Each of a motor's 36 stator slots needs a wedge that closes its mouth, so that the varnished copper, on a 400 V supply, can touch neither the steel lips nor the rotor. Measured from the motor's axis, the mouth is 2.6 mm wide from 49 to 50 mm, and the slot beyond it is lined on both flanks with 0.25 mm laminate; between the liners it is 4.2 mm wide at 50 mm, and each flank leans outward by 5°. The core is 105 mm long, the liners stand out 3 mm at either end, the rotor's surface turns at 48.7 mm, and the winding may reach 155 °C; at 4,000 motors a year that makes 144,000 wedges.

The wedge has to insulate a narrow mouth while taking little room from the copper. Aramid paper stands 155 °C, and at 0.25 mm it can be cut on a steel-rule die and formed hot into a channel.

The channel's legs lie inside the liners and lap them for about 2.8 mm, up to 54.5 mm from the axis. A flat strip would leave an open edge on each side where a wire could reach the steel. The legs lean outward by 5° like the flanks, so they lie flat against the liners, and the coil inside presses them there.

The back is round and settles about 0.4 mm into the 2.6 mm mouth. Its lowest point is 49.6 mm from the axis, which leaves 0.9 mm to the rotor. The wedge is 111 mm long and so ends level with the liners, 3 mm beyond the core, where the wires bend over the steel's edge.

CAD program (OpenSCAD, mm):

```openscad
// Slot wedge.

$fn = 96;

CORE_L = 105;
SLOTS = 36;
SLOT_CENTRE = 61.5;
SLOT_R = 3.35;
LINER_T = 0.25;
CUFF = 3;
WEDGE_CENTRE = 51.85;
WEDGE_TOP = 54.5;

// The room between parallel-sided teeth: square at foot, round about centre.
module stator_slot(inset, foot, centre) {
    lean = 180 / SLOTS;
    r = SLOT_R - inset - (SLOT_CENTRE - centre) * sin(lean);
    x = centre - r * sin(lean);
    y = r * cos(lean);
    half = y - (x - foot) * tan(lean);
    steps = $fn / 2;
    sweep = 180 - 2 * lean;
    polygon(concat(
        [for (i = [0 : steps])
            let (a = 90 + lean + sweep * i / steps)
            [centre + r * cos(a), r * sin(a)]],
        [[foot, -half], [foot, half]]
    ));
}

linear_extrude(height = CORE_L + 2 * CUFF)
    difference() {
        stator_slot(LINER_T, WEDGE_TOP, WEDGE_CENTRE);
        stator_slot(2 * LINER_T, WEDGE_TOP + 1, WEDGE_CENTRE);
    }
```
